Design the front of a conduit bender's housing. It guards a chain drive and shows the bend angle. Datum: the main shaft's axis and the cover's outer face.

- The chain runs behind it, out to 240 mm radius. Rotating bosses pass through the face within 192 mm radius.
- A pointer sweeps 8 mm in front, with its tip at 240 mm. It starts at 170 degrees, anticlockwise from the right-hand horizontal, and turns clockwise. Readings are needed every 5 degrees, from 10 before zero to 100 after.
- The housing's front edge lies 2 mm back: a half-round of 269 mm radius, with straight sides to 335 mm below the axis. Below that, two legs stand 430 mm apart, and a bulkhead 37 mm back ends 410 mm below the axis. The chain space must be closed underneath.
- Eight M4 threads lie at X ±137, ±255, ±258 and ±258, Y 219, 36, -140 and -315.

Dusty, dry sites; 1,000 a year.

Paint would fill or hide a fine scale, so I use 2 mm galvanised DX51D sheet and leave it bare. The ticks are laser-engraved 0.3 mm deep and 0.8 mm wide in the same job that cuts the outline.

A 198 mm radius opening clears the turning bosses by 6 mm and still covers the chain's rim. Ticks stand every 5 degrees over 190 degrees, 17 mm long at the tens and 8 mm between. There are two rows, starting at 200 and 235 mm radius; the pointer's tip at 240 mm reads on the outer one. The only number is a 0, and the user counts the long ticks from there. Zero is the second long tick from the scale's left end, and without a mark a count from the first comes out 10 degrees wrong. So the 0, 6 mm high, is engraved beside that tick, at 248 mm radius and 168 degrees, beyond the pointer's tip.

The outline stays 1 mm inside the housing's edge. Its lower part is 428 mm wide, which leaves 1 mm to each leg. One bend at the bottom makes a floor that runs back under the bulkhead and closes the chain space. Eight 4.5 mm holes take the M4 screws, so the cover comes off for work on the chain.

CAD program (FreeCAD, mm):

```python
"""Front cover. The origin is on the main shaft's axis at the cover's back face; Z runs forward, and the outer face is at Z = 2."""

import math
import FreeCAD as App
import Part
from FreeCAD import Vector

AXIS_Z = 600
HALF = 269
PLATE = 4
COVER_T = 2
BULKHEAD_Y = 37
COVER_SCREW_R = 258
OPENING_R = 198
TICKS, TICK_W, TICK_DEEP = range(-10, 181, 5), 0.8, 0.3
TICK_SHORT, TICK_LONG = 8, 17
TICK_ROWS = 200, 235
ZERO_H, ZERO_W, ZERO_R, ZERO_ANGLE = 6, 4, 248, 168  # the 0 beside the tick at 170 degrees
CLEAR = 4.5
LEG_W = 50
LEG_H = 75
LEG_TOP = 265
LEG_IN, LEG_BOTTOM = HALF - PLATE - LEG_W, LEG_TOP - LEG_H


def polar(r, angle):
    return r * math.cos(math.radians(angle)), r * math.sin(math.radians(angle))


COVER_SCREWS = [(s * x, z) for s in (1, -1) for x, z in (polar(COVER_SCREW_R, 58), polar(COVER_SCREW_R, 8), (COVER_SCREW_R, -140), (COVER_SCREW_R, -315))]
COVER_BOTTOM = LEG_BOTTOM - 2 * COVER_T


def tick_length(angle):
    return TICK_SHORT if angle % 10 else TICK_LONG


def make_cover_blank():
    r, shoulder = HALF - 1, LEG_TOP + 1 - AXIS_Z
    half_floor, bottom = LEG_IN - 1, LEG_BOTTOM - AXIS_Z
    arc = Part.Arc(Vector(r, 0, 0), Vector(0, r, 0), Vector(-r, 0, 0)).toShape()
    sides = Part.makePolygon([
        Vector(-r, 0, 0),
        Vector(-r, shoulder, 0),
        Vector(-half_floor, shoulder, 0),
        Vector(-half_floor, bottom, 0),
        Vector(half_floor, bottom, 0),
        Vector(half_floor, shoulder, 0),
        Vector(r, shoulder, 0),
        Vector(r, 0, 0),
    ])
    plate = Part.Face(Part.Wire([arc] + sides.Edges)).extrude(Vector(0, 0, COVER_T))
    holes = [Part.makeCylinder(OPENING_R, COVER_T)]
    holes += [Part.makeCylinder(CLEAR / 2, COVER_T, Vector(x, y, 0)) for x, y in COVER_SCREWS]
    plate = plate.cut(holes)

    # floor of the chain case
    outside = COVER_BOTTOM - AXIS_Z
    inside = outside + COVER_T
    bend = 2 * COVER_T  # outer radius

    def point(y, z):
        return Vector(-half_floor, y, z)

    def bend_point(radius, angle):
        y, z = polar(radius, angle)
        return point(outside + bend + y, COVER_T - bend + z)

    outer_start, outer_end = point(outside + bend, COVER_T), point(outside, COVER_T - bend)
    inner_start, inner_end = point(inside, -COVER_T), point(inside + COVER_T, 0)
    outer_arc = Part.Arc(outer_start, bend_point(bend, 135), outer_end).toShape()
    inner_arc = Part.Arc(inner_start, bend_point(bend - COVER_T, 135), inner_end).toShape()
    lower = Part.makePolygon([outer_end, point(outside, -BULKHEAD_Y), point(inside, -BULKHEAD_Y), inner_start])
    upper = Part.makePolygon([inner_end, point(inside + 9, 0), point(inside + 9, COVER_T), outer_start])
    profile = Part.Wire([outer_arc] + lower.Edges + [inner_arc] + upper.Edges)
    floor = Part.Face(profile).extrude(Vector(2 * half_floor, 0, 0))
    return plate.fuse(floor).removeSplitter()


def make_slot(height, width):
    x, y = width / 2, (height - width) / 2
    wire = Part.Wire([
        Part.Arc(Vector(x, y, 0), Vector(0, height / 2, 0), Vector(-x, y, 0)).toShape(),
        Part.LineSegment(Vector(-x, y, 0), Vector(-x, -y, 0)).toShape(),
        Part.Arc(Vector(-x, -y, 0), Vector(0, -height / 2, 0), Vector(x, -y, 0)).toShape(),
        Part.LineSegment(Vector(x, -y, 0), Vector(x, y, 0)).toShape(),
    ])
    return Part.Face(wire).extrude(Vector(0, 0, TICK_DEEP))


cover = make_cover_blank()
ticks = [
    Part.makeBox(tick_length(angle), TICK_W, TICK_DEEP, Vector(r, -TICK_W / 2, COVER_T - TICK_DEEP))
    .rotated(Vector(0, 0, 0), Vector(0, 0, 1), angle)
    for angle in TICKS
    for r in TICK_ROWS
]
cover = cover.cut(ticks)

# the 0 stands upright, in lines as wide as the ticks
zero = make_slot(ZERO_H, ZERO_W).cut(make_slot(ZERO_H - 2 * TICK_W, ZERO_W - 2 * TICK_W))
zero.translate(Vector(*polar(ZERO_R, ZERO_ANGLE), COVER_T - TICK_DEEP))
cover = cover.cut(zero)

result = cover
Part.show(result)
```
